Two servo motors lie in an open bay on the side of a robot's forearm, and they need a cover against knocks and weld spatter. The bay's flat face is 236 mm long and about 112 mm high at the rear, 104 at the front; motors and plugs stay within 65 mm of it, and two brackets offer M5 threads on the centre line, 110 mm apart, the first 115 mm from the bay's rear end, on flats 72 mm above the face. At the front it meets a wall carrying 5 mm high M5 screw heads, one on the centre line 73 mm above the face and one at 41 mm to each side, 57 mm above it. Fitters take it off to reach the motors. 2,000 a year.

The cover is a light shell with no load but knocks. At 2,000 a year a pressure die is worth making, and A380 fills an even 3 mm wall well. Sheet would need welded corners at the closed rear end.

The shell stands 75 mm off the bay's face, so its inside rests on the bracket flats at 72 mm. Two M5 screws through the top hold it, and two screws are all a fitter has to undo. The long edges are rounded at 40 mm, and the walls lean in as draft for the die.

The front is left open, because the forearm's own wall closes it. The front edge is cut back round the screw heads, which would otherwise foul the rounded corners and the top. The rim is milled flat to sit on the bay. There are also two shallow scallops in the long sides and two slots in the front edge.

The model, in build123d:

```python
"""Side cover, drawn in the forearm's frame: x forward, y to the left, z up.

The bay's face lies at y = -33, its rear end at x = 320 and its centre line at z = 0; heights above the face run toward -y.
"""

import math
from dataclasses import dataclass
from functools import cache
from build123d import *

LEAD_IN = 0.5  # chamfer on every spigot, shaft end and bore
METRIC = {3: (0.5, 2.5, 3.4, 5.5, 2.5, 6.5), 4: (0.7, 3.3, 4.5, 7, 3, 8), 5: (0.8, 4.2, 5.5, 8.5, 4, 9.5), 6: (1, 5, 6.6, 10, 5, 11), 8: (1.25, 6.8, 9, 13, 6, 15), 10: (1.5, 8.5, 11, 16, 8, 18)}
SIDE = Location(Plane.XZ)  # z to the robot's right, y up
AHEAD = Location(Plane.YZ)  # z forward, y up
FLIP = Rot(180, 0, 0)


def steps(start, *lengths):
    """Points (d, z) of a stepped contour: from start, each diameter up to its station."""
    stations = [start, *(z for _, z in lengths)]
    return [point for (d, z), before in zip(lengths, stations) for point in ((d, before), (d, z))]


@dataclass
class Bore:
    """A stepped bore about z of its place: from the mouth, each diameter to its station."""
    at: Location
    mouth: float
    sizes: list
    above: float = 4  # how far stock may stand over the mouth

    @property
    def way(self):
        return math.copysign(1, self.sizes[-1][1] - self.mouth)


@dataclass
class Flat:
    """A milled face at station level of its place, cleared up to top: a circle of diameter size, or a box (x0, y0, x1, y1)."""
    at: Location
    size: object
    level: float
    top: float
    corner: float = 11


@dataclass
class Screws:
    """A set of screws along z of its place: the heads bear at station head, and the tapped piece begins at station face."""
    at: Location
    points: list
    d: int
    length: float
    head: float
    face: float
    kind: str = "ISO4762"
    through: float = 0  # thickness of the tapped piece, if the thread goes right through
    sunk: float = 0  # of a grease plug: the depth of its spot face
    way: float = 0  # and of the way that is drilled on from it

    @property
    def grip(self):
        return abs(self.face - self.head)

    @property
    def thread(self):
        return self.through or math.ceil(self.length - self.grip + 1.5 * METRIC[self.d][0])

    @property
    def drilled(self):
        return self.through or self.thread + math.ceil(2 * METRIC[self.d][0])

    def places(self, station=None):
        turn = FLIP if self.face > self.head else Rot()
        return [self.at * Pos(x, y, self.head if station is None else station) * turn for x, y in self.points]


SHOULDER_X, SHOULDER_Z = 75, 450
ARM_LENGTH = 640
ELBOW_RISE = 195
LEAN = -22
DIP = 32
ROLL = 0
TURRET = Location()
ARM = TURRET * Pos(SHOULDER_X, 0, SHOULDER_Z) * Rot(0, LEAN, 0)
ELBOW = ARM * Pos(0, 0, ARM_LENGTH) * Rot(0, DIP - LEAN, 0)
DRUM = ELBOW * Pos(0, 0, ELBOW_RISE)
FOREARM = DRUM * Rot(ROLL, 0, 0)
J4_OUT = FOREARM * AHEAD
ROOT_X = 303
FOREARM_END = 574
BAY_X = (320, 556)
BAY_Y = -33
FOREARM_HALF = (57, 52)  # half its height at the root and at the wrist
FOREARM_SIDE, FOREARM_CORNER, SHELL = -108, 40, 3
J5_MOTOR_X = 430
J6_MOTOR_X = 540
BRACKET_T = 10
BRACKETS = [J4_OUT * Pos(0, 0, J5_MOTOR_X), J4_OUT * Pos(0, 0, J6_MOTOR_X + BRACKET_T) * FLIP]
BRACKET_FEET = [at * Pos(0, 0, BRACKET_T / 2) * Rot(0, -90, 0) for at in BRACKETS]  # stations to the right
SIDE_COVER_SCREWS = [Screws(at, [(0, 0)], 5, 12, -FOREARM_SIDE, -FOREARM_SIDE - SHELL, "ISO7380") for at in BRACKET_FEET]
SIDE_COVER_CUTS = {"slots": [Flat(FOREARM * SIDE, (552, z - 14, 566, z + 14), 88, 109, 4.2) for z in (-26, 26)],
                   "heads": [Flat(FOREARM * SIDE, (550, z - 6, 566, z + 6), level, top, 4.2) for z, level, top in ((-41, 70, 102), (0, 102, 109), (41, 70, 102))],
                   "scallops": [Flat(BRACKET_FEET[0] * Rot(0, 0, angle), (-14, 52.3, 14, 74), 48, 82, 10) for angle in (0, 180)]}


def turn(outline, at=Location(), mode=Mode.ADD):
    """Revolves a half section of points (r, z) about z of that place."""
    with BuildSketch(Plane(at * SIDE)) as half:
        with BuildLine():
            Polyline(*outline, close=True)
        make_face()
    revolve(half.sketch, Axis(at.position, Plane(at).z_dir), mode=mode)


def prism(sketch, z0, z1, at=Location(), mode=Mode.ADD):
    extrude(sketch.moved(at * Pos(0, 0, z0)), z1 - z0, dir=Plane(at).z_dir, mode=mode)


def rods(d, z0, z1, at=Location(), points=((0, 0),), mode=Mode.ADD):
    with BuildSketch() as circles:
        with Locations(*points):
            Circle(d / 2)
    prism(circles.sketch, z0, z1, at, mode)


def box(x0, y0, x1, y1, corner=0.0):
    return polygon([(x0, y0), (x1, y0), (x1, y1), (x0, y1)], corner)


def polygon(points, corner=0.0):
    with BuildSketch() as outline:
        with BuildLine():
            Polyline(*points, close=True)
        make_face()
        if corner:
            fillet(outline.vertices(), corner)
    return outline.sketch


def blend(levels, at=Location(), mode=Mode.ADD):
    """Straight walls through sketches, each given with its station."""
    loft([sketch.moved(at * Pos(0, 0, z)) for z, sketch in levels], ruled=True, mode=mode)


DRAFT = math.tan(math.radians(2))


def machine(frame, cuts):
    """Takes the milled faces and the bores off a casting that lies in that frame."""
    for cut in (cut for side in cuts.values() for cut in side):
        at = frame.inverse() * cut.at
        if isinstance(cut, Bore):
            wall = [(d / 2, z) for d, z in steps(cut.mouth + cut.way * LEAD_IN, *cut.sizes)]
            mouth, over = wall[0][0] + LEAD_IN, cut.mouth - cut.way * cut.above
            turn([(0, over), (mouth, over), (mouth, cut.mouth), *wall, (0, wall[-1][1])], at, Mode.SUBTRACT)
        elif isinstance(cut.size, tuple):
            prism(box(*cut.size, cut.corner), cut.level, cut.top, at, Mode.SUBTRACT)
        else:
            rods(cut.size, cut.level, cut.top, at, mode=Mode.SUBTRACT)


def holes(outline, places):
    with BuildPart(mode=Mode.PRIVATE) as hole:
        turn(outline)
    with Locations(*places):
        add(hole.part, mode=Mode.SUBTRACT)


def cleared(frame, *sets, sunk=0.0):
    """Clearance holes; sunk: counterbored so far above the heads' seat."""
    for screws in sets:
        r, wide = METRIC[screws.d][2] / 2, METRIC[screws.d][5] / 2
        top = [(0, sunk), (wide, sunk), (wide, 0)] if sunk else [(0, 0)]
        holes([*top, (r, 0), (r, -screws.grip), (0, -screws.grip)], [frame.inverse() * at for at in screws.places()])


def forearm_half(x):
    return FOREARM_HALF[0] + (FOREARM_HALF[1] - FOREARM_HALF[0]) * (x - ROOT_X) / (FOREARM_END - ROOT_X)


def flank(x, side, inner, wall=0.0, corner=FOREARM_CORNER):
    """The section of the forearm's right side at x, from y = inner out to side, less a wall."""
    half = lambda y: forearm_half(x) - wall + y * DRAFT / 2
    with BuildSketch() as outline:
        add(polygon([(inner, -half(inner)), (inner, half(inner)), (side + wall, half(side + wall)), (side + wall, -half(side + wall))]))
        fillet(outline.vertices().group_by(Axis.X)[0], corner - wall)
    return outline.sketch


def side_cover_shell(wall):
    """The cover's outside, drawn in by wall; its front end is open."""
    rear, front = BAY_X[0] + 0.5, BAY_X[1] - 0.5
    with BuildPart(mode=Mode.PRIVATE) as shell:
        blend([(x, flank(x, FOREARM_SIDE, BAY_Y + 2 + wall, wall)) for x in (rear - 1, front + 9)], AHEAD)
        plan = [(rear + wall - 0.3, -20), (rear + wall + 1.5, -88 + wall / 2), (rear + 22 + wall / 2, FOREARM_SIDE - 1 + wall), (front - 1.5 + 2 * wall, FOREARM_SIDE - 1 + wall), (front + 0.3 + 2 * wall, -20)]
        prism(polygon(plan), -70, 70, mode=Mode.INTERSECT)
    return shell.part


@cache
def side_cover_skin():
    with BuildPart() as skin:
        add(side_cover_shell(0))
        add(side_cover_shell(SHELL), mode=Mode.SUBTRACT)
    return skin.part


with BuildPart() as cover:
    add(side_cover_skin())
    split(bisect_by=Plane.XZ.offset(-BAY_Y))
    machine(FOREARM, SIDE_COVER_CUTS)
    cleared(FOREARM, *SIDE_COVER_SCREWS)

result = cover.part
```
